One central screw holds each wheel of a legged rover on its shaft. Something has to spread that screw's force over the wheel.

- Wheel: acetal, with a 12 mm centre bore. Around it are five 3.1 mm holes at 11.5 mm radius, open at the outer face. Loose grit must stay out of them, and the dowels inside must stay in.
- Shaft: its end lies 0.5 mm below the wheel's outer face and must not be touched.
- Screw: M5 button head, 9.5 mm across.
- Behind the wheel is a 30 mm flange. A sideways blow of 95 N at a foot, 203 mm from the centre, tries to tip the wheel off it.
- Outdoors, in mud.
- The wheel must come off with one key.
- 20 a year.

The screw's 9.5 mm head is smaller than the wheel's 12 mm bore, so without a plate the wheel would slide off over it.

Tipping needs 95 x 203 / 15 = 1,290 N at the screw. The plate carries that from the head to the wheel across a gap of only 1.25 mm. At 3 mm thick its shear around the head is 1,290 / (π x 9.5 x 3) = 14 MPa, which is little.

Bending decides the thickness. Tightened to 3 Nm, an M5 screw pulls with about 3 kN. The head presses at 4.75 mm radius and an even push from the acetal acts at 10.5 mm, so the plate bends with 3,000 / π x 5.8 = 5,540 Nmm. On a section of 22.5 x 3² / 6 = 33.8 mm³ that is 164 MPa, and 6061-T6 yields at about 276 MPa. At 2 mm thick it would be 369 MPa, and the plate would dish and press mainly round the bore.

The diameter is 28 mm. That covers the five dowel holes, and leaves about 465 mm² of acetal to press on. Even a screw force of 3 kN is then only 6.5 MPa on average, which limits creep.

The 5.5 mm hole lets the plate sit 0.25 mm off centre on the screw. With a 26 mm plate that would open a dowel hole by up to 0.3 mm, and sand would get in. At 28 mm the plate still reaches at least 0.7 mm past every hole.

It is turned from 6061 bar, drilled 5.5 mm and parted off in one chucking, then anodised all over. A 1 mm chamfer takes the outer edge away from stones.

The model, in CadQuery:

```python
"""Hub plate."""

import cadquery as cq

HUB_PLATE_D, HUB_PLATE_T = 28, 3  # covers the dowel holes even when it sits off centre
CLEAR = {5: 5.5}


def make_hub_plate():
    return (
        cq.Workplane("XY")
        .circle(HUB_PLATE_D / 2)
        .extrude(HUB_PLATE_T)
        .faces(">Z")
        .edges()
        .chamfer(1)
        .faces(">Z")
        .workplane(origin=(0, 0, HUB_PLATE_T))
        .hole(CLEAR[5])
    )


result = make_hub_plate()
```
